A 100 VA ring transformer needs its magnetic core. The core carries the flux of a 1,285-turn primary on 230 V, 50 Hz, continuously, and may reach about 100 °C. Insulation and windings will cover it completely: they add 9 mm to the wall of the hole, 5 mm to the rim (8.5 mm at one place) and 7.6 mm to each end face. Over all that, the unit must keep a 28 mm clear hole and stay within 105 mm across and 52 mm high. The core may weigh 0.9 kg at most. We need 20,000 a year.

At 230 V over 1,285 turns each turn sees 0.179 V, so the peak flux is 0.179 / (4.44 × 50) = 0.81 mWb. Grain-oriented strip wound into a ring carries flux along its rolling direction all the way round, with no gap, so I can run it at 1.64 T. That takes 492 mm² of steel, or 512 mm² with the coating and air between turns.

I make the section 16 mm thick and 32 mm high. A 50 mm hole leaves 32 mm clear after winding, and the outside comes to 82 mm. Mass is about 0.78 kg.

The strip is 0.3 mm thick, to keep eddy currents small, and makes about 51 turns. It is slit to the full 32 mm height, wound on a mandrel and spot-welded at both ends. Annealing then removes the strain of winding. The section stays a plain rectangle, since that is what strip of one width gives.

The part in build123d (millimetres):

```python
"""Core."""

from build123d import *

CORE_OD = 82
CORE_ID = 50
CORE_H = 32

with BuildPart() as core:
    with BuildSketch():
        Circle(CORE_OD / 2)
        Circle(CORE_ID / 2, mode=Mode.SUBTRACT)
    extrude(amount=CORE_H / 2, both=True)

result = core.part
```
